A bevel pinion hangs in two tapered roller bearings inside a gearbox. They need a carrier that can be built on the bench and set to depth in the housing. Datum: the carrier's seating plane, z up.

- Housing: bore Ø62, 42 mm deep, in a round pad of Ø94 that stands 1.5 mm above the floor around it. The walls are at least 61.5 mm from the bore's axis. Four M6 threads at (±14, ±37).
- Shims between carrier and housing set the pinion's depth.
- Bearing outer rings: Ø52 x 13. Their backs face each other, at z = -27.75 and z = -13.
- A Ø31 sleeve turns between the bearings.
- A Ø116 gear turns above, its underside at z = 6.
- In a brake stop the pinion's teeth push sideways with up to 7.4 kN at z = -74, and along the shaft with up to 4.2 kN upward or 2.9 kN downward.
- Gear oil. Yearly need: 400.

A flanged sleeve fits the task: the flange sits on the shims, and the body fills the housing's bore and passes the side load straight into it. All its faces are round, so it is turned from C45, with both bearing seats bored on one axis.

The body is Ø61.96 and slides into its bore. The seats are Ø51.97, which presses the outer rings in and leaves a 5 mm wall. Between them a Ø45 land, 14.75 mm long, takes the thrust of both rings' backs and clears the turning sleeve.

The gear above leaves 6 mm. The flange is 5 mm thick, so only countersunk M6 screws, flush with its top, pass under the gear with 1 mm to spare. Upward thrust loads each with 4.2 / 4 = 1.05 kN, little for an M6. The screws' heads reach out to Ø92.6, so the flange is Ø96, which leaves a rim of 1.7 mm around them and overhangs the pad by 1 mm.

CAD program (CadQuery, mm):

```python
"""Pinion cartridge."""

import cadquery as cq

CLEAR = {3: 3.4, 4: 4.5, 5: 5.5, 6: 6.6, 8: 9, 10: 11, 12: 13}
SLIP = 0.04  # a hub's seat, or a spigot in a bored hole, under size
N7 = 0.03  # a bearing cup's seat, under size
SUNK_HEAD = 2.24  # ISO 10642, in diameters
PINION_BEARING = {"bore": 25, "outside": 52, "width": 16.25, "cone": 15, "cup": 13, "rollers": 15}  # ISO 355
LOWER_CONE_Z, CARTRIDGE_Z = 201, 245
CARTRIDGE_D, CARTRIDGE_L, CARTRIDGE_FLANGE_D, CARTRIDGE_FLANGE_T = 62, 42, 96, 5
CARTRIDGE_SPOTS = [(x, y) for x in (-14, 14) for y in (-37, 37)]


def section(*corners):
    """Half a turned piece, from corners (diameter, z); a third value is a chamfer."""
    spots = [cq.Vector(c[0] / 2, c[1]) for c in corners]
    points = []
    for k, (corner, spot) in enumerate(zip(corners, spots)):
        if len(corner) > 2:
            size = corner[2]
            points += [spot + (other - spot).normalized() * size for other in (spots[k - 1], spots[(k + 1) % len(spots)])]
        else:
            points.append(spot)
    return cq.Workplane("XZ").polyline([(p.x, p.y) for p in points]).close()


def cartridge_section():
    cup, land = PINION_BEARING["outside"] - N7, PINION_BEARING["outside"] - 7
    lower, upper = LOWER_CONE_Z + PINION_BEARING["width"] - CARTRIDGE_Z, -PINION_BEARING["cup"]
    return section((cup, -CARTRIDGE_L, 0.8), (CARTRIDGE_D - SLIP, -CARTRIDGE_L, 1), (CARTRIDGE_D - SLIP, 0), (CARTRIDGE_FLANGE_D, 0, 0.3), (CARTRIDGE_FLANGE_D, CARTRIDGE_FLANGE_T, 0.5),
                   (cup, CARTRIDGE_FLANGE_T, 0.8), (cup, upper), (land, upper), (land, lower), (cup, lower))


cartridge = (
    cartridge_section()
    .revolve(360, (0, 0), (0, 1))
    .copyWorkplane(cq.Workplane("XY", origin=(0, 0, CARTRIDGE_FLANGE_T)))
    .pushPoints(CARTRIDGE_SPOTS)
    .cskHole(CLEAR[6], SUNK_HEAD * 6, 90)
)

result = cartridge
```
